Where a robot's forearm tube turns in the nose of its elbow, the open 240 mm bearing seat needs a guard against dust and fingers, fixed to the flat front face of the housing, which is 278 mm across and has six M5 threads equally spaced on a 254 mm circle. The tube is 184 mm in diameter where it passes the guard, turns ±300° and must not be touched; it has a 198 mm shoulder just behind and a larger flange at its far end, and it is already in place when the guard goes on. We build 200 robots a year.

No closed ring of useful bore would pass the tube's flange or shoulder, so the guard is split into two equal halves that close around the tube. One part number serves both.

Each half is laser-cut from flat 5 mm 5052-H32, tumbled and powder coated. The inner radius is 95 mm, which leaves 3 mm to the turning tube. The outer radius is 133 mm. That covers the bearing seat, lands 13 mm wide on the housing face and stays 6 mm inside its edge.

Three 5.5 mm holes at 30°, 90° and 150° match half of the screw circle, so either half fits either side. The ends are cut back by 0.15°, which leaves a gap of 0.5 to 0.7 mm between the halves. They never meet before their screws line up, even with paint on the ends.

The model, in build123d:

```python
"""Nose half ring."""

import math
from build123d import *

CLEARANCE = {3: 3.4, 4: 4.5, 5: 5.5, 6: 6.6, 8: 9, 10: 11, 12: 13.5, 16: 17.5}  # ISO 273 medium


def polar(radius, angle):
    return radius * math.cos(math.radians(angle)), radius * math.sin(math.radians(angle))


NOSE_RING_D, NOSE_RING_BORE, NOSE_RING_THICK, NOSE_SPLIT = 266, 190, 5, 0.15
NOSE_SCREWS = [polar(127, 30 + 60 * k) for k in range(6)]


def tangents(corners):
    """For each circle (u, v, r) of a counter-clockwise outline, the outward angles where it begins and ends; r < 0 is hollow."""
    leaving = [math.atan2(b[1] - a[1], b[0] - a[0]) - math.acos(round((a[2] - b[2]) / math.dist(a[:2], b[:2]), 11)) for a, b in zip(corners, corners[1:] + corners[:1])]
    return list(zip(leaving[-1:] + leaving[:-1], leaving))


def on_corner(corner, angle):
    return corner[0] + corner[2] * math.cos(angle), corner[1] + corner[2] * math.sin(angle)


def sweep_of(corner, begin, end):
    return (end - begin) % math.tau if corner[2] >= 0 else -((begin - end) % math.tau)


def outline(corners):
    """Arcs on the corner circles, joined by their tangents."""
    if len(corners) == 1:
        return Wire.make_circle(corners[0][2], Plane((*corners[0][:2], 0)))
    edges, angles = [], tangents(corners)
    for corner, following, (begin, end) in zip(corners, corners[1:] + corners[:1], angles):
        if corner[2]:
            edges.append(Edge.make_three_point_arc(*(on_corner(corner, begin + sweep_of(corner, begin, end) * t) for t in (0, 0.5, 1))))
        if math.dist(on_corner(corner, end), on_corner(following, end)) > 1e-6:
            edges.append(Edge.make_line(on_corner(corner, end), on_corner(following, end)))
    return Wire(edges)


def sketch(corners, on=Plane.XY):
    return on * Face(outline(corners))


def plate(corners, thickness, holes=(), windows=()):
    """Flat sheet with round holes (u, v, d) and windows."""
    with BuildPart() as piece:
        with BuildSketch():
            add(sketch(corners))
            for u, v, d in holes:
                with Locations((u, v)):
                    Circle(d / 2, mode=Mode.SUBTRACT)
            for window in windows:
                add(sketch(window), mode=Mode.SUBTRACT)
        extrude(amount=thickness)
    return piece.part


def sector(inner, outer, begin, end, r, centre=(0, 0)):
    """An arc-shaped lug with rounded corners."""
    corner = lambda radius, angle, way: (*polar(radius, angle + way * math.degrees(math.asin(r / radius))), r)
    corners = (corner(outer - r, begin, 1), (0, 0, outer), corner(outer - r, end, -1), corner(inner + r, end, -1), (0, 0, -inner), corner(inner + r, begin, 1))
    return tuple((u + centre[0], v + centre[1], radius) for u, v, radius in corners)


def drilled(points, m):
    return [(u, v, CLEARANCE[m]) for u, v in points]


NOSE_HALF_RING = (sector(NOSE_RING_BORE / 2, NOSE_RING_D / 2, NOSE_SPLIT, 180 - NOSE_SPLIT, 1), NOSE_RING_THICK, drilled(NOSE_SCREWS[:3], 5), [])

result = plate(*NOSE_HALF_RING)
```
